- Purpose: keeps earthshine off a small satellite's star camera, which looks out through the floor. Light from 50 degrees or more off the line of sight, on the side below it, must not reach the glass directly.
- Datum: body centre, z up from the rails' ends, mm. The floor lies from z 1 to 3; nothing may stand below z 1.
- Floor slot: 41 × 20 with round ends, long along x, centred at (20, -12.5).
- Lens: glass centred at (-3.8, -12.5, 13.0), looking toward +x and 30 degrees down. Keep clear a cone 9.6 wide at the glass that opens by 8 degrees a side.
- Lens barrel: 15 diameter, ending 1.5 ahead of the glass; focusing moves it 1 either way. It must not be touched.
- Another camera's bracket fills the space above the floor from y -0.5 upward.
- Vacuum, launch shaking; 2 a year.

The slanted tube with inner rings would be awkward to mill, and two a year pay for no mould. I have it sintered from PA12 and painted matt black, except for the flange that is bonded down.

- **Tube:** 1.2 walls. It starts 2.5 behind the glass and surrounds the barrel with 0.5 to spare all round.
- **Vanes:** seven rings, 1 thick and 5 apart, most of them cut off by the floor, reach exactly to the clear cone and trap light that grazes the wall. The first sits 3 ahead of the glass, so a barrel focused fully forward still clears it by 0.5.
- **Spigot:** 40.4 × 19.4, it fills the floor's slot down to z 1. Only the cone is cut through it. Its near edge sets the cut-off: a ray past it to the far side of the aperture comes in at 42 degrees, inside the 50 asked.
- **Flange:** 46 × 23 and 1 thick, it seats on the floor and stays 0.5 clear of the other bracket.

The part in build123d (millimetres):

```python
"""Star baffle. A tube with vanes from the star lens to the floor's underside, drawn in place: x and y from the body's centre, z up from the rails' ends. Its spigot fills the floor's slot, and it doesn't touch the lens."""

import math
from build123d import *

LEAD_IN = 0.3  # chamfer round the spigot's lower edge
SIDE = 100
HALF = SIDE / 2
BASE_Z = 1
FLOOR_Z = 3
CAMERA_TILT = 60  # either way from -z: the star camera looks 120 degrees from the Earth camera, 50 above the Earth's limb
CAMERA_X, CAMERA_Y, CAMERA_Z = 22, 12.5, 23.5  # the Earth camera's seat; the star camera's lies half a turn further
CAMERA_MOUNT_L = 7
LENS_RING_T = 2
FOCUS_TRAVEL = 1  # each way
LENS_OUT = CAMERA_MOUNT_L + LENS_RING_T + FOCUS_TRAVEL  # from the camera's seat to the lens's shoulder
STAR_WINDOW, STAR_WINDOW_X = (41, 20), 20
STAR_LENS = (15, 12.5)
GLASS_SUNK = 1.5
STAR_FIELD = 8  # from the axis to the sensor's corners
BAFFLE_STOP_D = 9.6  # of the clear cone, at the glass
BAFFLE_BACK, BAFFLE_L = 2.5, 45
BAFFLE_WALL, BAFFLE_LENS_PLAY, BAFFLE_PLAY = 1.2, 0.5, 0.3  # play a side: round the lens, in the floor's slot
BAFFLE_FLANGE, BAFFLE_FLANGE_T = (46, 23), 1
VANES, VANE_FIRST, VANE_PITCH, VANE_T, VANE_H = 7, 3, 5, 1, 1.8
UP = (Align.CENTER, Align.CENTER, Align.MIN)


def turned(angle):
    return Rot(0, 0, angle)


def from_below(x, y, z):
    return Pos(x, y, z) * Rot(180, 0, 0)


def span(x0, x1, y0, y1, mode=Mode.ADD):
    """A rectangle between two pairs of sizes."""
    with Locations(((x0 + x1) / 2, (y0 + y1) / 2)):
        Rectangle(abs(x1 - x0), abs(y1 - y0), mode=mode)


CAMERAS = [turned(side) * Pos(CAMERA_X, CAMERA_Y, CAMERA_Z) * Rot(0, CAMERA_TILT, 0) for side in (0, 180)]
STAR_VIEW = CAMERAS[1] * from_below(0, 0, GLASS_SUNK - LENS_OUT - STAR_LENS[1])  # on the glass, with z along the line of sight

section, floor = Plane(STAR_VIEW * Rot(90, 0, 0)), Plane.XY.offset(FLOOR_Z)
sight, collar, slope = Axis(STAR_VIEW), STAR_LENS[0] / 2 + BAFFLE_LENS_PLAY, math.tan(math.radians(STAR_FIELD))
knee, end = (collar - VANE_H - BAFFLE_STOP_D / 2) / slope, BAFFLE_STOP_D / 2 + BAFFLE_L * slope

def outline(wall):
    Polygon((0, -BAFFLE_BACK), (collar + wall, -BAFFLE_BACK), (collar + wall, knee), (end + VANE_H + wall, BAFFLE_L), (0, BAFFLE_L), align=None)

with BuildPart() as chambers:
    with BuildSketch(section):
        outline(0)
        for k in range(VANES):
            span(0, HALF, VANE_FIRST + k * VANE_PITCH, VANE_FIRST + k * VANE_PITCH + VANE_T, Mode.SUBTRACT)
    revolve(axis=sight)
    split(bisect_by=floor.offset(BAFFLE_FLANGE_T))
with BuildPart() as baffle:
    with BuildSketch(section):
        outline(BAFFLE_WALL)
    revolve(axis=sight)
    split(bisect_by=floor)
    with BuildSketch(floor), Locations((STAR_WINDOW_X, -CAMERA_Y)):
        SlotOverall(*BAFFLE_FLANGE)
    extrude(amount=BAFFLE_FLANGE_T)
    with BuildSketch(floor), Locations((STAR_WINDOW_X, -CAMERA_Y)):
        SlotOverall(*[size - 2 * BAFFLE_PLAY for size in STAR_WINDOW])
    extrude(amount=BASE_Z - FLOOR_Z)
    chamfer(baffle.edges().group_by(Axis.Z)[0], LEAD_IN)
    add(chambers.part, mode=Mode.SUBTRACT)
    with Locations(STAR_VIEW):
        Cone(BAFFLE_STOP_D / 2, end, BAFFLE_L, align=UP, mode=Mode.SUBTRACT)

result = baffle.part
```
